Two metal charging pins stand on the plastic deck of a robotic mower. Something must fill the space between each pin's foot and the deck, keep water out of the hole, and hold the 3 mm deck down without rattle.

- Pin foot: a hexagon, 19 mm across flats. A metal shoulder below stops its underside exactly 4 mm above the deck.
- A 10 mm round spigot runs from the foot down through a 10.5 mm hole in the deck.
- The deck is flat for 35 mm round the hole.
- The charging current passes through the pin's metal alone.
- The deck is ASA and stands in sun and rain all season.
- Quantity: 6,000 a year.

The metal shoulder fixes the gap at 4 mm, so this piece must be springy enough to stay tight in it whatever the tolerances do. I use EPDM, which stands sun and rain, and cut it 5 mm thick. Tightening the pin squeezes it by a fifth. That pressure seals the hole and holds the deck down, while the electrical joint below stays metal on metal.

A plain flat ring is enough, so it is die cut from sheet and needs no mould. The 10.5 mm bore matches the deck's hole and slips over the spigot. The outside is 38 mm: the hexagon's corners reach 22 mm across, so 8 mm of rubber is left all round between the live metal's edge and the wet deck.

The model, in build123d:

```python
"""Pin base. Rubber, which the pin squeezes onto the shell."""

from build123d import *

PIN_HOLE = 10.5
PIN_BASE_D, PIN_BASE_H, PIN_BASE_SQUEEZE = 38, 4, 1


def outline(corners):
    """A face through (u, v) or (u, v, radius) corners."""
    with BuildSketch() as sketch:
        with BuildLine():
            Polyline([c[:2] for c in corners], close=True)
        make_face()
        for u, v, *radius in corners:
            if radius and radius[0]:
                fillet(sketch.vertices().sort_by_distance((u, v, 0))[0], radius[0])
    return sketch.sketch


def turned(corners):
    """A solid about z, from (r, z) or (r, z, radius) corners."""
    with BuildPart() as part:
        with BuildSketch(Plane.XZ):
            add(outline(corners))
        revolve(axis=Axis.Z)
    return part.part


def tube(bore, outside, z0, z1):
    return turned([(bore / 2, z0), (outside / 2, z0), (outside / 2, z1), (bore / 2, z1)])


bore = PIN_HOLE
outside = PIN_BASE_D
z0 = 0
z1 = PIN_BASE_H + PIN_BASE_SQUEEZE

with BuildPart() as ring:
    add(tube(bore, outside, z0, z1))

result = ring.part
```
